On a toy quadcopter the rotor shaft ends below the propeller's blades. Design the link that joins them. Datum: the top face of the upper shaft bush, heights upward.

- Bush: bronze, 4.6 mm outside, 1.56 mm bore. The link rests and turns on it when there is no lift.
- Shaft: 1.5 mm up to 4.1 mm, then a knurled 1.3 mm tip up to 10.1 mm.
- The link passes a hole of 4.8 mm in the housing, from 0.6 mm up.
- Propeller: a socket from 6.7 to 16.0 mm, 3.9 mm wide at its mouth and 3.7 mm at its top, with two flats 3.0 mm apart above 10.5 mm. Its 1 mm roof is held down by a 1.4 × 5 mm thread-forming screw on the axis.
- Torque 3.6 mN m steady, 6 mN m peak; lift 0.34 N; 8,700 rpm.
- Propellers are changed several times in the toy's life.
- 600,000 a year.

The lower end rubs on bronze, the middle grips a knurl and the top takes a thread. Acetal does all three, and one small moulding replaces a turned part.

The collar is 4.1 mm at its shoulder and slightly less at the bush, so it clears the 4.8 mm hole and bears only on the bronze. The bore follows the stepped shaft: 1.48 mm on the body, and 1.24 mm on the knurled tip, where the grip for torque and lift is made.

Above the shoulder at 6.6 mm a tapered stub fills the propeller's socket with 0.1 mm of play. Its flats are 2.9 mm apart. At 6 mN m each takes about 4 N, spread over several square millimetres. The screw therefore only holds the propeller down and cannot be unwound by either direction of spin.

The stub ends at 16.0 mm, under the propeller's roof. Behind its point the screw has 2.9 mm of full thread in the 1.1 mm pilot, two diameters, for repeated changes.

CAD program (build123d, mm):

```python
"""Propeller adapter. The grey collar on the shaft: it takes the rotor's weight on the upper bush and keys the propeller.
The top face of the upper bush is at z = 25.6 here."""

from math import radians, tan
from build123d import *

DRAFT = 1
PILOT_D = 1.1
PILOT_DEPTH = 6
GEAR_Z = 9.6
SHAFT_LENGTH = 26.1
TIP_LENGTH = 6
TIP_CONE = 0.3
TIP_BORE = 1.24
ADAPTER_BORE = 1.48
TOWER_TOP = 25.6
ADAPTER_D = 4.1
ADAPTER_SHOULDER = 32.2
STUB_D = 3.8
STUB_FLATS = 2.9
STUB_STEP = 36
STUB_TOP = 41.6
HUB_FLOOR = 42.6


def peg(d, tip, root, draft=DRAFT):
    """A round boss or core pin along z: d across at its tip, wider toward its root."""
    height = abs(root - tip)
    return Solid.make_cone(d / 2, d / 2 + height * tan(radians(draft)), height, Plane((0, 0, tip), z_dir=(0, 0, root - tip)))


def rod(d, z0, z1):
    return Solid.make_cylinder(d / 2, abs(z1 - z0), Plane.XY.offset(min(z0, z1)))


def rib(x0, x1, y0, y1, tip, root, draft=DRAFT):
    """A rib or core blade along z: these sizes at its tip, wider toward its root."""
    grow = abs(root - tip) * tan(radians(draft))
    face = Face.make_rect(abs(x1 - x0) + 2 * grow, abs(y1 - y0) + 2 * grow, Plane(((x0 + x1) / 2, (y0 + y1) / 2, root), x_dir=(1, 0, 0), z_dir=(0, 0, tip - root)))
    return Solid.extrude_taper(face, (0, 0, tip - root), draft) if draft else Solid.extrude(face, (0, 0, tip - root))


def turned(*points):
    """A body turned about z from the corners (radius, height) of its section."""
    return Solid.revolve(Face(Wire.make_polygon([(r, 0, z) for r, z in points])), 360, Axis.Z)


def stub(play=0):
    """The adapter's tapered end, or its seat in the propeller. Its two flats carry the torque, so the screw carries none."""
    with BuildPart() as p:
        add(peg(STUB_D + play - 0.17, STUB_TOP, ADAPTER_SHOULDER, 0.55))
        for hand in (1, -1):
            add(rib(-STUB_D, STUB_D, hand * (STUB_FLATS + play) / 2, hand * STUB_D, STUB_STEP + play, STUB_TOP + 1, 0.55), mode=Mode.SUBTRACT)
    return p.part


r, tip, top = ADAPTER_BORE / 2, TIP_BORE / 2, GEAR_Z + SHAFT_LENGTH
with BuildPart() as p:
    add(peg(ADAPTER_D - 0.13, TOWER_TOP, ADAPTER_SHOULDER, 0.55))
    add(stub())
    add(turned((0, TOWER_TOP), (r + 0.2, TOWER_TOP), (r, TOWER_TOP + 0.3), (r, top - TIP_LENGTH), (tip, top - TIP_LENGTH + TIP_CONE), (tip, top), (0, top)), mode=Mode.SUBTRACT)
    add(rod(PILOT_D, HUB_FLOOR - PILOT_DEPTH, STUB_TOP), mode=Mode.SUBTRACT)

result = p.part
```
